This outer cover protects a robotic mower's top and holds its controls. Measure x from the middle, y from the rear axle (nose negative) and z from the ground. It rests on a frame, with screws at (±139, -255, 179), (±139, -170, 189) and (±112, -22, 238), meets a front cover 325 ahead, and ends at y 8 before the stop button. It roofs the front cover's 105 mm wide slot, y -362 to the seam. A keypad board, top face z 246.5, hangs on screws at (±37, -81) and (±37, -10). Its keys lie at x ±10 and ±30, y -58, and its lamps at y -76, under a 92 x 100 film. A rubber key grips a 2.5 mm edge round a 34.6 mm hole at (0, -16). The board's case brings a ring of 3 mm foam, 87 x 88 mm inside, up from z 244 on screws at (±53, -76) and (±53, -12). Two 3 mm rain pins stand 12 apart at y -274. A housing below, within x ±63 and y -165 to -94, reaches z 247.5. Sun and rain; 20,000 yearly.

Sun decides the material: ASA keeps its colour and toughness outdoors without paint. At this volume one moulding can hold every control but the stop button, and all its screws enter from below, out of sight.

The wall is 3 mm thick and arched. Where the film and the rubber key are sunk in, the floor follows the recess at 2.5 mm, so the wall stays even and the key finds the edge it needs. It also passes above the housing at z 247.5.

The film lies over four 16 mm holes, wide enough for it to give under a finger, and four 4 mm holes for the lamps. Round the keypad a rib reaches down to z 246 and squeezes the case's foam from 3 to 2 mm.

The rain pins stand in a small cup with a rib between them, which keeps them apart. A thin lip runs forward from the seam over the slot. It ends at y -365, 3 mm ahead of the slot's front edge, so rain that runs off its end lands on the front cover, which falls toward the nose. At y -360 it would end 2 mm short of that edge, and the rain would drip in.

The part in CadQuery (millimetres):

```python
"""Top cover."""

import math
import cadquery as cq

WALL = 3
SEAM = 0.4  # between neighbouring covers
PILOT = 3.2
BOSS = 8
SMALL_PILOT = 2.3
SMALL_BOSS = 6
NOSE_Y, HALF, NOSE_R, CORNER_R = -472, 165, 450, 50
CORNER_Y = NOSE_Y + NOSE_R - math.sqrt((NOSE_R - CORNER_R) ** 2 - (HALF - CORNER_R) ** 2)
WAIST_Z, WAIST_RISE = 142, 0.12
BAND_H = 18
LEDGE_Z = WAIST_Z + BAND_H
ARCH_FRONT = [(196, -193, 95), (163, -198, 95), (196, -133, 220)]
ARCH_TOP = [(192, -134, 222), (152, -134, 218), (192, 19, 252)]
HOOD_ROWS = [
    (-464, 155, 18, 96, 52, 30), (-454, 166, 17, 112, 52, 30), (-443, 176, 15, 130, 52, 30), (-430, 185, 14, 143, 51, 30),
    (-415, 193, 13, 150.5, 50, 30), (-398, 200, 11, 153, 50, 28), (-375, 208, 9, 153, 51, 26), (-345, 218, 7, 153, 53, 24),
    (-310, 229, 5, 153, 54, 22), (-270, 239, 5, 153, 55, 20), (-225, 247, 5, 153, 56, 18), (-175, 254, 4, 153, 56, 16),
    (-120, 257, 4, 153, 54, 14), (-65, 257, 3, 153, 52, 12), (-15, 255, 3, 153, 48, 12), (25, 252, 3, 153, 44, 12),
]
RIDGE_X, HOOD_END_Y = 116, 8
HOOD_SEAM = [(0, -325, 222), (50, -325, 222), (0, -299, 176)]
VISOR_HALF, VISOR_Y, VISOR_Z = 52, -365, 220  # the lip's end, 3 ahead of the slot's front edge
RAIN_AT, RAIN_Z, RAIN_PITCH = (0, -274), 231, 12
PANEL_HALF, PANEL_Y, PANEL_Z, PANEL_R = 46, (-140, -40), 254, 10
KEY_XS, KEY_Y, KEY_D, LED_Y = (-30, -10, 10, 30), -58, 16, -76  # over a window this wide, the film and its switch give at about 4.5 N
START_AT, START_D, START_HOLE = (0, -16), 40, 34.6
TOP_COVER_SCREWS = [(139, -255, 179), (139, -170, 189), (112, -22, 238)]
BOARD_T = 1.6
KEYPAD_Z, KEYPAD_SCREWS = 244.9, [(37, -81), (37, -10), (-37, -81), (-37, -10)]
CASE_HALF = 43.6
CASE_Y = (-87.6, 0.2)
CASE_R = 4
CASE_Z = (225, 244)
CASE_SCREWS = [(53, -76), (53, -12)]
FOAM_GAP = 2


def tan(degrees):
    return math.tan(math.radians(degrees))


def both(points):
    """Places on the left side, and their mirror images on the right."""
    return [(side * x, *rest) for side in (1, -1) for x, *rest in points]


def post(at, d, z0, z1, draft=0.6):
    """A round boss or core pin, d across at z0, that narrows toward z1."""
    height = abs(z1 - z0)
    foot, up = cq.Vector(at[0], at[1], z0), cq.Vector(0, 0, math.copysign(1, z1 - z0))
    return cq.Workplane(obj=cq.Solid.makeCone(d / 2, d / 2 - height * tan(draft), height, foot, up))


def rods(points, d, z0, z1):
    return cq.Workplane("XY", origin=(0, 0, z0)).pushPoints(points).circle(d / 2).extrude(z1 - z0)


def oblong(xs, ys, r, inset=0):
    flat = cq.Sketch().rect(abs(xs[1] - xs[0]) - 2 * inset, abs(ys[1] - ys[0]) - 2 * inset)
    return flat.vertices().fillet(max(r - inset, 0.3)).reset() if r else flat


def slab(xs, ys, z0, z1, r=0, draft=0, inset=0):
    """A block with corners of radius r that has these sizes at z0 and narrows toward z1."""
    plane = cq.Workplane("XY", origin=(sum(xs) / 2, sum(ys) / 2, z0))
    foot = oblong(xs, ys, r, inset)
    if not draft:
        return plane.placeSketch(foot).extrude(z1 - z0)
    end = oblong(xs, ys, r, inset + abs(z1 - z0) * tan(draft))
    return plane.placeSketch(foot, end.moved(cq.Location(cq.Vector(0, 0, z1 - z0)))).loft(ruled=True)


def faceted(block, facets, inside, inset=0):
    """Cuts off all beyond the planes through three points each, seen from the point inside, and moved in by inset."""
    for points in facets:
        a, b, c = [cq.Vector(*p) for p in points]
        normal = (b - a).cross(c - a).normalized()
        normal = normal * math.copysign(1, normal.dot(a - cq.Vector(*inside)))
        plane = cq.Plane(origin=a - normal * inset, normal=normal)
        block = block.cut(cq.Workplane(plane).rect(2000, 2000).extrude(1000))
    return block


def side_profile(points, x0=-260, x1=260):
    """A side view of (y, z) drawn across the mower."""
    return cq.Workplane("YZ", origin=(x0, 0, 0)).polyline(points).close().extrude(x1 - x0)


def below_ledge(lift=0, level=200):
    top_y = CORNER_Y + (level - WAIST_Z) / WAIST_RISE
    low, high = LEDGE_Z + lift, level + BAND_H + lift
    return side_profile([(-560, -40), (-560, low), (CORNER_Y, low), (top_y, high), (220, high), (220, -40)])


def hood_section(row, wall, slope):
    y, top, crown, half, lean, radius = row
    sink = wall * math.hypot(1, slope)
    bow, foot_z = RIDGE_X ** 2 / (2 * crown), LEDGE_Z + WAIST_RISE * max(y - CORNER_Y, 0)
    out = cq.Vector(math.sin(math.radians(lean)), math.cos(math.radians(lean)), 0)  # the flank's normal
    centre, radius = cq.Vector(0, top - sink - bow, 0), radius - wall
    rise = (cq.Vector(half, foot_z, 0) - centre).dot(out) - wall * math.hypot(1, slope * 0.6) - radius
    down = cq.Vector(out.y, -out.x, 0)
    ridge = centre + out * rise - down * math.sqrt((bow - radius) ** 2 - rise ** 2)
    up = (ridge - centre).normalized()
    low = foot_z - 45 - wall
    a, m, b = ridge + up * radius, ridge + (up + out).normalized() * radius, ridge + out * radius
    foot = b + down * ((low - b.y) / down.y)
    return (
        cq.Workplane("XZ", origin=(0, y, 0))
        .moveTo(-a.x, a.y)
        .threePointArc((0, top - sink), (a.x, a.y))
        .threePointArc((m.x, m.y), (b.x, b.y))
        .lineTo(foot.x, foot.y)
        .lineTo(-foot.x, foot.y)
        .lineTo(-b.x, b.y)
        .threePointArc((-m.x, m.y), (-a.x, a.y))
        .wire()
        .val()
    )


def hood(wall=0):
    rows = HOOD_ROWS
    near = [(rows[max(k - 1, 0)], rows[min(k + 1, len(rows) - 1)]) for k in range(len(rows))]
    dome = cq.Solid.makeLoft([hood_section(row, wall, (b[1] - a[1]) / (b[0] - a[0])) for row, (a, b) in zip(rows, near)])
    end = [(0, HOOD_END_Y + 0.5, 225), (50, HOOD_END_Y + 0.5, 225), (0, HOOD_END_Y - 1, 255)]
    return faceted(cq.Workplane(obj=dome), [end], (0, -100, 200), wall)


def seat_of_hood(lift=SEAM):
    """All that lies under the hood's rim: the ledge and the inner part of both arches."""
    saddle = faceted(slab((0, 230), (-260, 80), 100, 270), [ARCH_FRONT, ARCH_TOP], (120, -50, 150), -lift)
    return below_ledge(lift).union(saddle).union(saddle.mirror("YZ"))


def visor():
    """The lip of the top cover that stands over the slot."""
    side = [(VISOR_Y, VISOR_Z - WALL + 0.4), (VISOR_Y + 0.1, VISOR_Z), (-318, 225.4), (-308, 227.6), (-308, 227), (-318, 222.6)]
    return side_profile(side, -VISOR_HALF, VISOR_HALF)


def rain_cup(wall=0):
    x, y = RAIN_AT
    return slab((x - 13, x + 13), (y - 7, y + 7), 246, RAIN_Z - wall, r=2.5, draft=5, inset=-wall)


def top_cover_recesses():
    return [
        rain_cup(),
        slab((-PANEL_HALF, PANEL_HALF), PANEL_Y, PANEL_Z, 262, r=PANEL_R),
        rods([START_AT], START_D + 4, PANEL_Z - 1, 262),
    ]


def top_cover_pads(wall):
    """Floors under the recesses, so that the wall stays even."""
    return [
        rain_cup(wall),
        slab((-PANEL_HALF, PANEL_HALF), PANEL_Y, 259, PANEL_Z - wall, r=PANEL_R, draft=3, inset=-wall),
        post(START_AT, START_D + 4 + 2 * wall, 259, PANEL_Z - 1 - wall, 3),
    ]


def case_rib(within):
    """Runs round the keypad and presses into the gasket of its case; at the rear it is a ledge on the cover's wall."""
    foot, xs = CASE_Z[1] + FOAM_GAP, (-CASE_HALF - 1, CASE_HALF + 1)
    outside = slab(xs, (CASE_Y[0] - 1, 20), 258, foot, r=CASE_R + 1, draft=0.5, inset=-2.1)
    return outside.intersect(within).cut(slab(xs, (CASE_Y[0] - 1, CASE_Y[1] + 2.4), foot, 260, r=CASE_R + 1, draft=0.5))


inner = hood(WALL)
for pad in top_cover_pads(WALL - 0.5):
    inner = inner.cut(pad)
cover = hood().cut(inner)

mid_wall = hood(WALL / 2)
cover = cover.union(case_rib(mid_wall))
for at in both(CASE_SCREWS):
    cover = cover.union(post(at, SMALL_BOSS + 0.3, 258, CASE_Z[1]).intersect(mid_wall))
pilot_limit = hood(WALL - 0.5)
for at in both(CASE_SCREWS):
    cover = cover.cut(post(at, SMALL_PILOT, CASE_Z[1], 258, 0.5).intersect(pilot_limit))

for recess in [seat_of_hood(), *top_cover_recesses()]:
    cover = cover.cut(recess)
cover = faceted(cover, [HOOD_SEAM], (0, -100, 200), SEAM / 2)
cover = cover.union(visor())
cover = cover.union(slab((-1, 1), (RAIN_AT[1] - 6, RAIN_AT[1] + 6), RAIN_Z - 1, RAIN_Z + 4, draft=0.5))  # keeps the two pins apart

core_limit = hood(WALL - 0.4)
for x, y, z in both(TOP_COVER_SCREWS):
    cover = cover.union(post((x, y), BOSS + 0.6, z + 32, z).intersect(mid_wall))
    # Cored right up to the wall.
    cover = cover.cut(post((x, y), PILOT, z, z + 9.5, 0.5))
    cover = cover.cut(post((x, y), PILOT - 0.2, z + 9, z + 32, 0.5).intersect(core_limit))

for at in KEYPAD_SCREWS:
    cover = cover.union(post(at, SMALL_BOSS, PANEL_Z - 1, KEYPAD_Z + BOARD_T))
    cover = cover.cut(post(at, SMALL_PILOT, KEYPAD_Z, PANEL_Z - 0.7))

cover = (
    cover.cut(rods([(x, KEY_Y) for x in KEY_XS], KEY_D, 245, 262))
    .cut(rods([(x, LED_Y) for x in KEY_XS], 4, 245, 262))
    .cut(rods([START_AT], START_HOLE, 245, 262))
    .cut(rods([(x * RAIN_PITCH / 2, RAIN_AT[1]) for x in (-1, 1)], 3.1, 220, 240))
)

result = cover
```
